This panel closes the gap between a robot's front cover and the floor, and is the first thing to hit a low obstacle. Datum: robot's axis, heights from the floor, bearings from the front, mm.

- Cover above: outer radius 231.5, lower edge at 68.8.
- A rear panel's ends are at 55.1° on either side.
- It hangs from M4 threads that open downward, on radius 214.5 at ±10° and ±52°. Spacers end at a height of 25, level with the underside of a steel plate of radius 221.
- Castors swivel at 72 either side and 158 forward, and sweep a radius of 48.5.
- Floor clearance at least 20.
- Knocks at 0.8 m/s, damp floors, disinfectant.
- 300 a year, with no steel mould.

A curved wall with a floor flange and rounded corner suits vacuum forming. The skirt is routed from a formed pan of ABS, which takes knocks and damp. The pan has 1.4 times the area of its blank, so it is drawn from 4 mm sheet, which thins to about 2.9 mm on average, for the 3 mm wall.

The wall widens upward by 1.2°, so that the pan leaves its tool. Its outer radius grows from 231.8 to 232.8 mm, which puts the upper edge 1.3 mm outside the cover, so the skirt takes a low knock before the cover does. It ends at 68 mm, for an even 0.8 mm seam.

The flange lies under the spacers, from 22 to 25 mm high, and reaches in to radius 204. That gives the four 4.5 mm screw holes material on both sides. Round each castor it is cut away on a 54 mm radius, 5.5 mm clear of the wheel. The 7 mm outer corner leaves no sharp edge low down.

Whether it survives a full-speed hit has to be tested. So does the disinfectant in use, on a skirt with its screws tightened, because some kinds crack ABS under stress.

CAD program (OpenSCAD, mm):

```openscad
// Front skirt.

$fn = 96;
ROUND_FN = 360;  // for the large radii
WALL = 3;  // the skirt's wall and flange
SEAM = 0.8;  // gap between two covers
CLEAR_4 = 4.5;  // clearance hole for M4

BASE_Z = 25;
CASTOR_X = 72;
CASTOR_Y = 158;
CASTOR_WELL = 108;  // 5.5 clear of the tyre as it swivels
SKIRT_R = 231.8;
SKIRT_Z = BASE_Z - WALL;
SKIRT_CORNER = 7;
SKIRT_DRAFT = 1.2;
SKIRT_FLANGE_R = 204;
SKIRT_FRONT_Z = 68;
SEAM_BEARING = 55;
COVER_R = 231.5;
COVER_BLOCK_R = 214.5;
FRONT_LOW_BLOCKS = [-10, 10, -52, 52];  // bearings

HALF_SEAM = SEAM / 2 / COVER_R * 180 / PI;
FRONT_SKIRT_SPAN = [HALF_SEAM - SEAM_BEARING, SEAM_BEARING - HALF_SEAM];

function polar(radius, bearing, z = 0) =
    [radius * sin(bearing), -radius * cos(bearing), z];

// The pan's section outside the opening; with an inset, the room inside it.
module skirt_section(inset, top) {
    r = SKIRT_R - inset;
    z = SKIRT_Z + inset;
    corner = SKIRT_CORNER - inset;
    corner_x = r - corner * (1 - sin(SKIRT_DRAFT)) / cos(SKIRT_DRAFT);
    inner_r = SKIRT_FLANGE_R - 10 - inset;
    steps = 24;

    polygon(concat(
        [[inner_r, z]],
        [for (i = [0:steps])
            let (a = -90 + (90 - SKIRT_DRAFT) * i / steps)
            [corner_x + corner * cos(a), z + corner + corner * sin(a)]],
        [[r + (top - z) * tan(SKIRT_DRAFT), top], [inner_r, top]]
    ));
}

// The skirt's wall and flange, between two bearings.
module skirt_body(bearings) {
    rotate([0, 0, bearings[0] - 90])
        rotate_extrude(angle = bearings[1] - bearings[0], $fn = ROUND_FN)
            difference() {
                skirt_section(0, SKIRT_FRONT_Z);
                skirt_section(WALL, SKIRT_FRONT_Z + 1);
            }
}

// What the flange leaves open for the base and the front castors.
module skirt_opening() {
    circle(SKIRT_FLANGE_R, $fn = ROUND_FN);
    for (side = [-1, 1])
        translate([side * CASTOR_X, -CASTOR_Y])
            circle(d = CASTOR_WELL, $fn = 180);
}

difference() {
    skirt_body(FRONT_SKIRT_SPAN);
    linear_extrude(height = SKIRT_FRONT_Z + 1)
        skirt_opening();
    for (a = FRONT_LOW_BLOCKS)
        translate(polar(COVER_BLOCK_R, a, SKIRT_Z - 1))
            cylinder(d = CLEAR_4, h = WALL + 2);
}
```
